A vacuum pump's round base is cooled by water. A label beside the hose fittings has to mark the cooling-water connection for whoever installs or services the pump.

- The base is 270 mm across. Its plain band runs from 1.5 to 29.5 mm above the underside; grooves start above that.
- Along the band, 214 mm of arc is free between the spot face of a water fitting and that of a screw plug.
- The base has no screw holes there.
- The label must lie close to the curve, with no lifted corners to catch a hose or a cleaning cloth.
- Indoors, with occasional drips of water.
- 30 a year.

This is a label for a curved surface, so the main point is that it follows the curve. It is laser-cut from 0.46 mm 5052 sheet, rolled and painted; the lettering is still to be added. At 30 a year, a stamping tool would not pay.

The plate is 18 mm high and covers 18 degrees, about 42 mm of arc. Left flat, a plate this long would stand off by 135 x (1 - cos 9°) = 1.7 mm at both ends. It is therefore rolled to an inside diameter of 270.1 mm, which leaves 0.05 mm for a film of glue. Glue also suits a base without screw holes.

In the 28 mm band, the height leaves 10 mm to share between the chamfer below and the grooves above. In the 214 mm of free arc, the length leaves 172 mm, so the plate stays clear of both spot faces.

The part in OpenSCAD (millimetres):

```openscad
// Water plate. z = 0 is its lower edge, which sits 6 mm above the base's underside.

$fn = 720;

BASE_D = 270;
LABEL_T = 0.46;
GLUE_PLAY = 0.1;
WATER_PLATE_H = 18;
WATER_PLATE_ARC = 18;

d = BASE_D + GLUE_PLAY;

rotate_extrude(angle = WATER_PLATE_ARC)
    translate([d / 2, 0])
        square([LABEL_T, WATER_PLATE_H]);
```
